The lower front cover of a driverless tractor encloses its nose and shows its lamps and buttons. Heights count from the floor, lengths forward from the mast's line.

- Side panels end 272 mm from the centreline, 28 mm forward, between 62 and 543 mm high.
- From there two cheeks run inward at 29 degrees to the vehicle's length, parallel to the bumper, to a flat front 180 mm forward.
- The hood's lower edge is at 297 mm in front, rising to 309 within 95 mm of the centreline. On each cheek it climbs to 447 mm, 21 mm from the rear edge, and to 546 mm, 8 mm from it.
- A scanner looks out all round from 110 mm forward, 128 to 208 mm high. Another piece lines that recess and closes the front below it.
- Each cheek shows a 110 × 22 mm light bar, 80 mm from its rear edge and 243 mm high, and a button field above, 27 to 131 mm along and 289 to 378 mm high.
- Hands touch it. 120 a year.

Three flat faces make this a folding job: a front and two cheeks from one blank of 1.9 mm DC01, with two bends of 61 degrees. There is no seam at the front corners above the recess. Below it, from 62 to 128 mm high, the lining piece's front is welded in between the cheeks, so each corner has a seam there. At 120 a year, sheet also avoids a mould.

The front face is only a band from 208 to 295 mm high, with a raised middle that follows the hood. Below it everything is open for the scanner and its lining. The recess is cut on through both cheeks, so the scanner's view isn't blocked at the corners. The upper edges keep about 2 mm from the hood.

Each cheek has a window for the light bar and a five-sided one for the buttons, with 5 mm corner radii. Cut edges are broken by 0.3 mm for hands, and by 0.2 mm where the recess cuts the cheeks and on their front edges below it. The rear edges stand back slightly for a corner weld to the side panels.

The model, in FreeCAD:

```python
"""Nose."""

import math
import FreeCAD as App
import Part
from FreeCAD import Vector

SIDES = (-1, 1)  # right, left


def sin(degrees):
    return math.sin(math.radians(degrees))


def cos(degrees):
    return math.cos(math.radians(degrees))


def tan(degrees):
    return math.tan(math.radians(degrees))


SKIN = 1.9
EDGE_BREAK = 0.3  # milled or brushed onto the cut edges; with edge = 0 below, the program gives the piece before that
SEAM_BREAK = 0.2  # round the scanner's recess, where the liner is welded in behind
SEAM = 0.1  # each edge stands back this far from a welded seam
BODY_X = 272  # half width
SKIRT_Z, SHOULDER_Z = 62, 545
CHEEK_Y, NOSE_Y, CHEEK_ANGLE = -28, -180, 29
NOSE_X = BODY_X - (CHEEK_Y - NOSE_Y) * tan(CHEEK_ANGLE)
CHEEK_L = (CHEEK_Y - NOSE_Y) / cos(CHEEK_ANGLE)
RECESS_Y, RECESS_LOW, RECESS_HIGH = -110, 128, 208
LAMP_WINDOW = [(27, 289), (131, 289), (131, 312), (42, 378), (27, 378)]
LAMP_BAR_AT, LAMP_BAR = (80, 243), (110, 22)
HOOD_GAP = 2
HOOD_SHOULDER, HOOD_ELBOW = (8, 546), (21, 447)  # on the cheek
HOOD_LOW_Z = 297
HOOD_NOTCH = [(116, HOOD_LOW_Z), (95, 309)]


def whole(half):
    """An outline from its half on +X."""
    return [*half, *[Vector(-p.x, p.y, p.z) for p in reversed(half)]]


def prism(corners, way):
    return Part.Face(Part.makePolygon([*corners, corners[0]])).extrude(way)


def break_edges(shape, edge, edges):
    return shape.makeChamfer(edge, edges) if edge else shape


def flat_part(corners, normal, thickness, edge, bends, seams=()):
    """One flat of a folded piece, with its cut edges broken, but for a weld's root. Bends and seams are upright, each given by its point at z = 0 on the face that shows."""
    solid = prism(corners, normal * -thickness)
    cut = []
    for e in solid.Edges:
        centre = e.CenterOfMass
        depth = (corners[0] - centre).dot(normal)
        if abs(depth) < 1e-4:
            covered = [*bends]
        elif abs(depth - thickness) < 1e-4:
            covered = [*bends, *seams]
        else:
            continue
        spot = centre + normal * depth
        spot.z = 0
        if all(spot.distanceToPoint(p) > 1e-4 for p in covered):
            cut.append(e)
    return break_edges(solid, edge, cut)


def bend_part(side, back, thickness):
    """The bend between the nose's front and a cheek, with an inner radius of one thickness."""
    centre = Vector(side * (NOSE_X - back), NOSE_Y + 2 * thickness, RECESS_HIGH)
    angles = (-90, -(90 + CHEEK_ANGLE) / 2, -CHEEK_ANGLE)
    outer, inner = [[centre + Vector(side * cos(a), sin(a), 0) * r for a in angles] for r in (2 * thickness, thickness)]
    section = Part.Wire([
        Part.Arc(*outer).toShape(),
        Part.LineSegment(outer[2], inner[2]).toShape(),
        Part.Arc(*inner[::-1]).toShape(),
        Part.LineSegment(inner[0], outer[0]).toShape(),
    ])
    return Part.Face(section).extrude(Vector(0, 0, NOSE_EDGE_Z - RECESS_HIGH))


def cheek(along, z, out=0, side=1):
    return Vector(side * (BODY_X - along * sin(CHEEK_ANGLE) + out * cos(CHEEK_ANGLE)), CHEEK_Y - along * cos(CHEEK_ANGLE) - out * sin(CHEEK_ANGLE), z)


def cheek_normal(side):
    return Vector(side * cos(CHEEK_ANGLE), -sin(CHEEK_ANGLE), 0)


def cheek_cutter(points, side, radius=0):
    """A cutter through the cheek, from an outline on it, with its corners rounded."""
    cutter = prism([cheek(x, z, -2 * SKIN, side) for x, z in points], cheek_normal(side) * (4 * SKIN))
    if radius:
        cutter = cutter.makeFillet(radius, [e for e in cutter.Edges if abs(e.Length - 4 * SKIN) < 1e-4])
    return cutter


def cheek_faces(shape):
    """The faces of the cheeks that show, with the lamp windows in them."""
    return [f for f in shape.Faces if len(f.Wires) > 1
            and any(abs((f.CenterOfMass - cheek(0, 0, side=side)).dot(cheek_normal(side))) < 1e-4 for side in SIDES)]


NOSE_EDGE_Z = HOOD_LOW_Z - HOOD_GAP
BEND_BACK = 2 * SKIN * tan((90 - CHEEK_ANGLE) / 2)  # from the sharp corner to where each flat ends
FRONT_X, CHEEK_END = NOSE_X - BEND_BACK, CHEEK_L - BEND_BACK
CHEEK_START = SKIN * tan(CHEEK_ANGLE / 2) + SEAM  # at the weld to the side
NOSE_FRONT = whole([Vector(FRONT_X, NOSE_Y, RECESS_HIGH), Vector(FRONT_X, NOSE_Y, NOSE_EDGE_Z), *[Vector(x, NOSE_Y, z - HOOD_GAP) for x, z in HOOD_NOTCH]])
elbow_x, elbow_z = HOOD_ELBOW[0] - HOOD_GAP, HOOD_ELBOW[1] - 1
end_z = NOSE_EDGE_Z - 1 + BEND_BACK * (elbow_z - NOSE_EDGE_Z + 1) / (CHEEK_L - elbow_x)
CHEEK = [(CHEEK_START, SKIRT_Z), (CHEEK_END, SKIRT_Z), (CHEEK_END, end_z), (elbow_x, elbow_z), (HOOD_SHOULDER[0] - 1, SHOULDER_Z - 3), (CHEEK_START, SHOULDER_Z - 3)]
edge = EDGE_BREAK

front = flat_part(NOSE_FRONT, Vector(0, -1, 0), SKIN, edge, [Vector(side * FRONT_X, NOSE_Y, 0) for side in SIDES])
parts, windows = [], []
recess = (CHEEK_Y - RECESS_Y) / cos(CHEEK_ANGLE)  # where the scanner's recess begins on the cheek
bar_x, bar_z = LAMP_BAR[0] / 2, LAMP_BAR[1] / 2
bar = [(LAMP_BAR_AT[0] + i * bar_x, LAMP_BAR_AT[1] + j * bar_z) for i, j in ((-1, -1), (1, -1), (1, 1), (-1, 1))]
for side in SIDES:
    corners = [cheek(x, z, side=side) for x, z in CHEEK]
    parts.append(flat_part(corners, cheek_normal(side), SKIN, edge, [cheek(CHEEK_END, 0, side=side)], [cheek(CHEEK_START, 0, side=side)]))
    parts.append(bend_part(side, BEND_BACK, SKIN))
    windows.append(cheek_cutter(LAMP_WINDOW, side, 5))
    windows.append(cheek_cutter(bar, side, 5))
    windows.append(cheek_cutter([(recess, RECESS_LOW), (CHEEK_L, RECESS_LOW), (CHEEK_L, RECESS_HIGH), (recess, RECESS_HIGH)], side))

nose = front.multiFuse(parts).removeSplitter()
nose = nose.cut(windows).removeSplitter().Solids[0]
nose = break_edges(nose, edge, [e for face in cheek_faces(nose) for window in face.Wires if not window.isSame(face.OuterWire) for e in window.Edges])
rims = [e for face in cheek_faces(nose) for e in face.OuterWire.Edges]
nose = break_edges(nose, min(edge, SEAM_BREAK), [e for e in rims if SKIRT_Z + 1 < e.CenterOfMass.z < RECESS_HIGH + 1 and e.CenterOfMass.y < RECESS_Y + 1])

result = nose
Part.show(result)
```
